We need a sleeve that locks the working parts into the brass body of an air fitting. Zero is the body's step on which its inner end lands.

The body offers a seat of 9.98 to 10.00 mm up to 4.4 mm, then flares to 10.3 mm at its mouth at 5.4 mm. The seat has no thread or groove. The sleeve must hold 108 N outward and stop a ring 9.1 mm across.

Inside sits a spring claw, 8.29 mm over its corners, with its top at 5.6 mm. Keep it in with 0.1 mm of end play. Its knees, 8.16 mm across, need a nearby wall once a tube spreads them.

A button with a 5.8 mm stem slides through the outer end. Its hooks, 6.6 mm across, and its 7.6 mm shoulder are 1.8 mm apart; its stroke is 0.8 mm. Damp air; 500,000 a year.

Everything here is round and the fits are in hundredths, so the sleeve is turned from brass C360 bar and nickel plated.

The outside is 10.03 mm, with up to 0.02 mm more allowed once plated, so it is at least 0.03 mm tight in its seat. A 0.4 mm lead-in leaves 4 mm of contact. With an estimated 28 MPa of pressure and 0.15 friction, that holds 28 × 126 × 0.15 = 530 N against the 108 N asked.

The bore is 8.42 mm: free for the claw, yet only 0.13 mm from its knees. The 0.8 mm wall's end face overlaps the ring's rim.

The ledge begins at 5.7 mm, which gives the claw its play. It is 1 mm thick, so the button's 1.8 mm spacing yields the 0.8 mm stroke. Its 6 mm hole guides the stem and catches the hooks by 0.3 mm a side. A 0.3 mm chamfer outside leads them in.

CAD program (OpenSCAD, mm):

```openscad
// Sleeve. Its lip keeps claw and button in; its bore backs the knees, so that a pull wedges the tips into the tube.

$fn = 96;

SEAT_D = 10;
LEAD_IN = 0.15;  // at the inner end: inside for the claw, outside for the seat
LEAD_IN_L = 0.4;
PRESS_FIT = 0.03;  // as turned; the nickel on both pieces brings it to 0.05
SLEEVE_D = SEAT_D + PRESS_FIT;
SLEEVE_L = 6.7;
COLLAR_CHAMFER = 0.15;
LIP_D = 6;
LIP_L = 1;
LIP_CHAMFER = 0.3;
BACKING_D = 8.42;  // closes 0.03 in the press and fits the claw's band; the knees lie against it once a tube spreads them

// Radius and height along the sleeve's bore, from its inner end to the lip.
function sleeve_bore() =
    let (r = BACKING_D / 2, lip = SLEEVE_L - LIP_L)
    [[r + LEAD_IN, 0], [r, LEAD_IN_L], [r, lip], [LIP_D / 2, lip]];

module sleeve() {
    r = SLEEVE_D / 2;
    rotate_extrude()
        polygon(concat(sleeve_bore(), [
            [LIP_D / 2, SLEEVE_L - LIP_CHAMFER],
            [LIP_D / 2 + LIP_CHAMFER, SLEEVE_L],
            [r - COLLAR_CHAMFER, SLEEVE_L],
            [r, SLEEVE_L - COLLAR_CHAMFER],
            [r, LEAD_IN_L],
            [r - LEAD_IN, 0]
        ]));
}

sleeve();
```
